This part joins a hexacopter's carbon arm tube, 25 mm outside, to its fold hinge. From the 4 mm hinge pin, the tube's axis runs 14.5 mm higher and the tube starts 32.5 mm outboard. A 2.1 mm wide slot in the tube's top, 6 mm from its end, takes the tip of an M3 dog-point screw. The pin turns in two bushes, 5.5 mm outside, with 9.5 × 0.75 mm flanges that rub on faces 15.1 mm apart. In flight the part bears on a flat ring about the tube's axis, 26 mm inside and 31 mm outside, with a 16 mm wide gap at the bottom, 25 mm outboard of the pin. A threaded collar, whose bore tapers from 31.8 to 31.2 mm and then steps down to 28.4 mm, pulls it against that ring from 45.5 mm outboard, and must not rattle loose. Thrust is 32 N, 365 mm out. Folded by 90°, the arm rests on a stop 11 to 13 mm below the pin, where a knock makes 1.5 kN. A cable plug of 15.6 × 8.2 mm must pass through. 12,000 a year.

Thrust bends the joint upward with 11.7 N m, so I let it close on itself. A pad 0.5 mm proud touches the ring only from 25 mm above the pin upward; thrust then adds 470 N at most to the contact force from the collar, and casting scatter near the pin cannot bind it.

A380 die-cast along the arm suits the number. The tube's seat, nose and O-ring groove are turned, and the eye is spot-faced and reamed.

A tongue, 15 mm wide, reaches back to an eye with 2.75 mm of wall round the bushes. The 1.5 kN knock gives 20 MPa of plain tension there; bending adds more, and I estimate 100 MPa at the worst point, to be tested. The tongue's flat underside forms the heel for the stop, and grooves from above and below keep it from being a thick lump.

The tube is bonded 26 mm deep and keyed by a screw. An 18 × 12 mm port passes the plug. A greased O-ring, 28.5 × 1.5 mm, sits 43 mm outboard of the pin, where the collar's bore is 31.25 mm; squeezed by 15%, it drags on the collar.

The part in build123d (millimetres):

```python
"""Tube socket. The origin is on the tube's axis, 10.5 outboard of the hinge pin and 14.5 above it; x runs outboard, z up."""

import functools
import math
from build123d import *

PIVOT_X, PIVOT_Z = -10.5, -14.5
DRAFT = 1
FINE_DRAFT = 0.6
SPLIT_X = 14.5  # where the socket and the hinge's flat ring meet
BUTT_Z, BUTT_RELIEF = 10.5, 0.5  # they meet only on a pad above this height, far from the pin, so that no scatter binds them
ROOT_SLOT = 15.1
BUSH_D = 5.5
BUSH_FLANGE_T = 0.75
SPOT_FACE_D = 14
SOCKET_OD, SOCKET_NOSE_D, SOCKET_SEAT, SOCKET_STEP, SOCKET_END = 31, 28, 22, 35, 48
SOCKET_LEDGE_D = 21  # the ledge that the tube stands on
SOCKET_PORT, SOCKET_PORT_Z, SOCKET_THROAT_X = (18, 12, 4), 3, 16.5  # the cables' way, which an XT60 plug passes
TONGUE_W, TONGUE_TOP, TONGUE_KNEE, GUTTER_W, EYE_R = 15, -4, -2, 3, 5.5
TONGUE_HEEL, TONGUE_RISE = 2.5, 0.3  # its flat underside runs on to just behind the collar, with this draft
SOCKET_SCREW_X = 28
SEAL_X = 32.5
SEAL_GROOVE_D = 28.7
SEAL_GROOVE_W = 2
TUBE_SEAT_D = 25.1
SIDES = (1, -1)
UP = (Align.CENTER, Align.CENTER, Align.MIN)


def tan(degrees):
    return math.tan(math.radians(degrees))


def anticlockwise(corners):
    area = sum(a[0] * b[1] - b[0] * a[1] for a, b in zip(corners, [*corners[1:], corners[0]]))
    return list(corners) if area > 0 else list(corners)[::-1]


def rounding(before, corner, after, radius):
    """Start, middle and end of the arc that rounds a corner."""
    back, on = (before - corner).normalized(), (after - corner).normalized()
    half = math.radians(back.get_angle(on)) / 2
    reach = radius / math.tan(half)
    return corner + back * reach, corner + (back + on).normalized() * (radius / math.sin(half) - radius), corner + on * reach


def contour(corners, plane=Plane.XY):
    """A face within corners (x, y) or (x, y, radius)."""
    corners = anticlockwise(corners)
    points = [plane.from_local_coords((c[0], c[1], 0)) for c in corners]
    turns = [rounding(points[i - 1], p, points[(i + 1) % len(points)], c[2]) if len(c) > 2 and c[2] else (p,) for i, (p, c) in enumerate(zip(points, corners))]
    edges = []
    for turn, following in zip(turns, [*turns[1:], turns[0]]):
        if len(turn) > 1:
            edges.append(Edge.make_three_point_arc(*turn))
        edges.append(Edge.make_line(turn[-1], following[0]))
    return Face(Wire(edges))


def inset(corners, by):
    """The same outline, moved inward all round."""
    corners, moved = anticlockwise(corners), []
    for i, c in enumerate(corners):
        a, p, b = (Vector(q[0], q[1]) for q in (corners[i - 1], c, corners[(i + 1) % len(corners)]))
        m, n = (Vector(-d.Y, d.X).normalized() for d in (p - a, b - p))
        p += (m + n) * (by / (1 + m.dot(n)))
        radius = max(c[2] - math.copysign(1, m.cross(n).Z) * by, 0.5) if len(c) > 2 and c[2] else 0
        moved.append((p.X, p.Y, radius))
    return moved


def mirrored_y(half):
    return [*half, *[(c[0], -c[1], *c[2:]) for c in half[::-1] if c[1]]]


def mirrored_x(half):
    return [*half, *[(-c[0], *c[1:]) for c in half[::-1] if c[0]]]


def oblong(width, height, radius=0, x=0, y=0):
    return [(x + i * width / 2, y + j * height / 2, radius) for i, j in ((1, -1), (1, 1), (-1, 1), (-1, -1))]


def across(x):
    """The plane square to X at x; its own axes are Y and Z."""
    return Plane.YZ.offset(x)


BUSH_SEATS = [Pos(PIVOT_X, side * (ROOT_SLOT / 2 - BUSH_FLANGE_T), PIVOT_Z) * Rot(-90 * side, 0, 0) for side in SIDES]


def tongue_plan():
    face = SPLIT_X + BUTT_RELIEF
    half = lambda x: TONGUE_W / 2 - (face - x) * tan(FINE_DRAFT)
    return mirrored_y([(x, -half(x)) for x in (PIVOT_X - EYE_R - 1, face)])


def socket_port(x, wider):
    return contour(inset(oblong(*SOCKET_PORT, 0, SOCKET_PORT_Z), -wider), across(x))


@functools.cache
def socket_casting():
    """The tube socket as it leaves the die, with stock in the bore and on the nose."""
    r, face, end, under = SOCKET_OD / 2, SPLIT_X + BUTT_RELIEF, SOCKET_END, PIVOT_Z - EYE_R
    with BuildPart() as tongue:
        with BuildSketch(Plane.XZ):
            with BuildLine():
                eye = ThreePointArc((PIVOT_X, PIVOT_Z + EYE_R), (PIVOT_X - EYE_R, PIVOT_Z), (PIVOT_X, under))
                Polyline(eye @ 1, (face, under + TONGUE_RISE), (face, TONGUE_TOP), (TONGUE_KNEE, TONGUE_TOP - 0.3), eye @ 0)
            make_face()
        extrude(amount=TONGUE_W, both=True)
        extrude(contour(tongue_plan()), -25, mode=Mode.INTERSECT)
        floors = ((PIVOT_X - EYE_R, PIVOT_Z + EYE_R - 1.6), (TONGUE_KNEE + 2, PIVOT_Z + EYE_R - 1.2), (face, TONGUE_TOP - 2.5))
        loft([contour(mirrored_x([(GUTTER_W / 2 - x * tan(DRAFT), z, 1), (GUTTER_W / 2 - x * tan(DRAFT), 0)]), across(x)) for x, z in floors], ruled=True, mode=Mode.SUBTRACT)  # cores out the thick heel from above
        roofs = ((PIVOT_X + EYE_R, -r - 0.9), (TONGUE_HEEL + 2, -r - 0.6))
        loft([contour(mirrored_x([(GUTTER_W / 2 + x * tan(1.5), z, 1), (GUTTER_W / 2 + x * tan(1.5), under - 1)]), across(x)) for x, z in roofs], ruled=True, mode=Mode.SUBTRACT)  # and from below
        revolve(contour([(face, 0), (face, r), (TONGUE_HEEL, r + 0.14, 1.2), (TONGUE_HEEL, r + 7), (-20, r + 7), (-20, 0)]), Axis.X, mode=Mode.INTERSECT)  # it passes inside the collar's thread
    with BuildPart() as pad:
        with BuildSketch(across(SPLIT_X)):
            Circle(r - 0.1)
            add(contour(oblong(SOCKET_OD, SOCKET_OD, 0, 0, BUTT_Z + r), Plane.XY), mode=Mode.INTERSECT)
        extrude(amount=BUTT_RELIEF)
    with BuildPart() as socket:
        nose, bore, ledge = SOCKET_NOSE_D / 2, TUBE_SEAT_D / 2, SOCKET_LEDGE_D / 2
        revolve(contour([(face, 0), (face, r), (SOCKET_STEP + 0.4, r - 0.25), (SOCKET_STEP + 0.4, nose + 0.6), (end, nose + 0.35), (end, bore - 0.3),
                         (SOCKET_SEAT + 0.4, bore - 0.7), (SOCKET_SEAT + 0.4, ledge + 0.1), (SOCKET_SEAT - 0.3, ledge), (SOCKET_SEAT - 0.3, 0)]), Axis.X)
        loft([socket_port(face, 0.8), socket_port(SOCKET_THROAT_X, 0), socket_port(SOCKET_SEAT + 1, 0.2)], ruled=True, mode=Mode.SUBTRACT)  # its mouth flares where the cables bend
        add(tongue.part)
        add(pad.part)
    return socket.part


nose, bore = SOCKET_NOSE_D / 2, TUBE_SEAT_D / 2
with BuildPart() as socket:
    add(socket_casting())
    revolve(contour([(SOCKET_SEAT, 0), (SOCKET_SEAT, bore), (SOCKET_END - 0.4, bore), (SOCKET_END, bore + 0.4), (SOCKET_END, nose - 0.4), (SOCKET_END - 0.4, nose),
                     (SOCKET_STEP, nose), (SOCKET_STEP, 20), (SOCKET_END + 2, 20), (SOCKET_END + 2, 0)]), Axis.X, mode=Mode.SUBTRACT)
    revolve(contour(oblong(SEAL_GROOVE_W, 4, 0, SEAL_X, SEAL_GROOVE_D / 2 + 2)), Axis.X, mode=Mode.SUBTRACT)
    with Locations(*BUSH_SEATS):
        Cylinder(SPOT_FACE_D / 2, BUSH_FLANGE_T, align=UP, mode=Mode.SUBTRACT)
        Cylinder(BUSH_D / 2, TONGUE_W, mode=Mode.SUBTRACT)
    with Locations((SOCKET_SCREW_X, 0, 0)):
        Cylinder(1.5, SOCKET_OD, align=UP, mode=Mode.SUBTRACT)  # M3

result = socket.part
```
